A racing quadcopter carries its battery strapped flat against the underside of its frame plate, where screw heads would dig into the cells. One of these pads goes at each end of the battery, the second turned half round. Each sticks to the plate by its own adhesive backing.

Positions are from the plate's centre, with y toward the pad's end:
- two screw heads at (±15.25, 15.25) and two at (±9, 22.5), each 5.7 mm across and 1.65 mm high;
- a 15 mm wide strap centred on y = 0;
- a cable tie crossing at y = 29 and beyond;
- the battery, 35 mm wide, 72 mm long and 155 g.

The pad must keep the battery off every head, stop it sliding in flight and soften landings. A hex key must reach the screws with the pad in place. We need 2,000 a year.

Rubber grips the battery and cushions it, and a flat shape can be die cut from sheet. At 3 mm thick it stands 1.35 mm above the screw heads, which leaves room for it to compress.

The pad is 42 mm wide, 3.5 mm more than the battery on each side. It's 18 mm long and spans y = 8.5 to 26.5, between the strap and the cable tie.

Two 6.2 mm holes surround the inner pair of heads with 0.25 mm to spare. The outer pair lies near the edge, where separate holes would leave thin strips. One open bay, 24.6 by 7.2 mm, takes both and turns the pad into a U. All four screws stay within reach of a key. The 2 mm corner radii leave no sharp points to peel.

The model, in build123d:

```python
"""Battery pad, drawn about its own middle, which lies at y = 17.5 from the plate's centre."""

from build123d import *

BATTERY_PAD = (42, 18, 3)  # it stands 1.35 proud of the screw heads that it surrounds
BATTERY_PAD_Y, PAD_BAY, HEAD_ROOM_D = 17.5, (24.6, 7.2), 6.2
WINDOW_R = 2
STACK_PITCH = 30.5  # 30.5 flight-stack square, M3
SIDES = (-1, 1)


def battery_pad_corners():
    """A U, whose bay takes the heads of two post screws."""
    x, y, bay = BATTERY_PAD[0] / 2, BATTERY_PAD[1] / 2, PAD_BAY[0] / 2
    half = [(x, -y), (x, y), (bay, y), (bay, y - PAD_BAY[1])]
    return half + [(-px, py) for px, py in half[::-1]]


BATTERY_PAD_HOLES = [(s * STACK_PITCH / 2, STACK_PITCH / 2 - BATTERY_PAD_Y) for s in SIDES]

with BuildPart() as piece:
    with BuildSketch() as outline:
        Polygon(*battery_pad_corners(), align=None)
        fillet(outline.vertices(), WINDOW_R)
        with Locations(*BATTERY_PAD_HOLES):
            Circle(HEAD_ROOM_D / 2, mode=Mode.SUBTRACT)
    extrude(amount=BATTERY_PAD[2])

result = piece.part
```
